A robot's front shell has a curved slit at its right shoulder that should glow evenly and close flush with the painted skin. The shell is 4 mm thick and curves both ways. Seen from the side, with y rearward from the robot's middle and z up from the floor, the slit runs from y −137 to −121 at z 1,061 down to y −163 to −148 at z 921. Each long edge is two straight runs that meet at z 975, at y −154 in front and y −139 behind, and are blended there on a 400 mm radius; the four corners are rounded 4 mm. Inside, 8 mm round the slit is free. A small light module, 22 × 14 × 3 mm, is to be bonded behind it at half height. Fingers will press on it. One per robot, 100 a year.

Flush and finger-proof together call for a step. A lens fills the slit and follows the skin, and a flange behind it bears against the inside of the shell, so the light can't be pulled out through the slit and its bond has some width.

The flange reaches 5 mm past the slit, within the 8 mm that is free, and is 2.9 mm thick with 0.1 mm left for adhesive. The lens is 0.25 mm smaller than the slit all round, so it drops in after painting. Lens and flange together are 7 mm deep, which spreads the light only about as far to each side before it reaches the surface. The slit is 140 mm tall, so its ends would lie some 60 mm beyond a module at half height and stay dark. The module's designer is therefore asked for a flexible LED strip in its place, 10 mm wide, some 150 mm long and no thicker than the module, with an LED 5 mm wide at least every 7 mm, dimmed to draw no more than the module. It is bonded up the flange's back, which is smooth and wide enough for it. No point along the strip is then more than 3.5 mm from an LED, well within the 7 mm that the light spreads, and the long edges of the slit, which is up to 19 mm wide along the curved skin, lie no more than 7 mm from the LEDs' sides, so with the strip the slit will glow evenly from end to end. With the module it won't, so the light isn't ready to fit until the module's designer has agreed to the strip.

Both faces curve two ways, so cutting it from sheet won't do, and 100 a year won't pay for a mould. It is printed in tinted translucent resin, in one piece.

The part in FreeCAD (millimetres):

```python
"""Right shoulder light."""

import math
import FreeCAD as App
import Part
from FreeCAD import Vector

BOND = 0.1
FAR = 400  # reach of cutting tools past the covers
BODY = ((36, 168, 202), (56, 205, 246), (80, 239, 287), (130, 269, 324), (200, 284, 341), (300, 289, 347), (420, 286, 343), (560, 276, 330),
        (740, 258, 305), (900, 234, 274), (1010, 203, 234), (1080, 160, 184), (1122, 107, 123), (1138, 56, 64), (1143, 7, 8))
FULLNESS = 0.072  # the plan's corners stand this much outside an ellipse
WALL = 4
SHOULDER_LIGHT = ((-137, 1061, 4), (-121, 1061, 4), (-139, 975, 400), (-148, 921, 4), (-163, 921, 4), (-154, 975, 400))


def rounded(corners, amount=0.0):
    """A side profile through the clockwise corners (y, z, radius), grown by amount."""
    axis = Vector(1, 0, 0)
    points = [Vector(0, y, z) for y, z, radius in corners]
    arcs = []
    for k, corner in enumerate(points):
        radius = corners[k][2]
        back = (points[k - 1] - corner).normalize()
        ahead = (points[(k + 1) % len(points)] - corner).normalize()
        half = back.getAngle(ahead) / 2
        reach = radius / math.tan(half)
        middle = corner + (back + ahead).normalize() * (radius / math.sin(half) - radius)
        # outward normals where the arc starts and ends
        out_start = back.cross(axis)
        out_end = axis.cross(ahead)
        out_middle = (out_start + out_end).normalize()
        arcs.append((corner + back * reach + out_start * amount,
                     middle + out_middle * amount,
                     corner + ahead * reach + out_end * amount))
    edges = []
    for k, (start, middle, end) in enumerate(arcs):
        edges.append(Part.LineSegment(arcs[k - 1][2], start).toShape())
        edges.append(Part.Arc(start, middle, end).toShape())
    return Part.Face(Part.Wire(edges))


def mirrored(shape):
    return shape.mirror(Vector(0, 0, 0), Vector(1, 0, 0))


def oval(z, a, b, inset):
    points = []
    for k in range(16):
        t = math.radians(90 + 22.5 * k)
        full = 1 + FULLNESS * abs(math.sin(2 * t)) ** 2.2
        points.append(Vector((a * full - inset) * math.cos(t), (b * full - inset) * math.sin(t), z))
    curve = Part.BSplineCurve()
    curve.interpolate(Points=points, PeriodicFlag=True, Parameters=[float(k) for k in range(17)])
    curve.setNotPeriodic()
    return Part.Wire([curve.toShape()])


def egg(depth=0.0, rows=BODY):
    """The robot's body as one solid, or what lies deeper than depth under its skin."""
    curve = Part.BSplineCurve()
    curve.interpolate([Vector(a, b, z) for z, a, b in rows])
    meridian, sections = curve.toShape(), []
    for k in range(25):
        parameter = meridian.getParameterByLength(meridian.Length * k / 24)
        point, way = meridian.valueAt(parameter), meridian.tangentAt(parameter)
        slope = math.atan2((way.x + way.y) / 2, way.z)
        sections.append(oval(point.z + depth * math.sin(slope), point.x, point.y, depth * math.cos(slope)))
    return Part.makeLoft(sections, True, False, False, 8)


def across(profile, start=-FAR):
    """A side profile run across the robot."""
    return profile.translated(Vector(start, 0, 0)).extrude(Vector(FAR - start, 0, 0))


def make_left_shoulder_light():
    """A lens flush in the wall, on a flange that is bonded behind it and takes an LED strip up its back."""
    lens = across(rounded(SHOULDER_LIGHT, -0.25), 100).common(egg())
    part = across(rounded(SHOULDER_LIGHT, 5), 100).common(egg(WALL + BOND))
    return part.fuse(lens).cut(egg(WALL + 3)).removeSplitter()


def make_right_shoulder_light():
    return mirrored(make_left_shoulder_light())


result = make_right_shoulder_light()
Part.show(result)
```
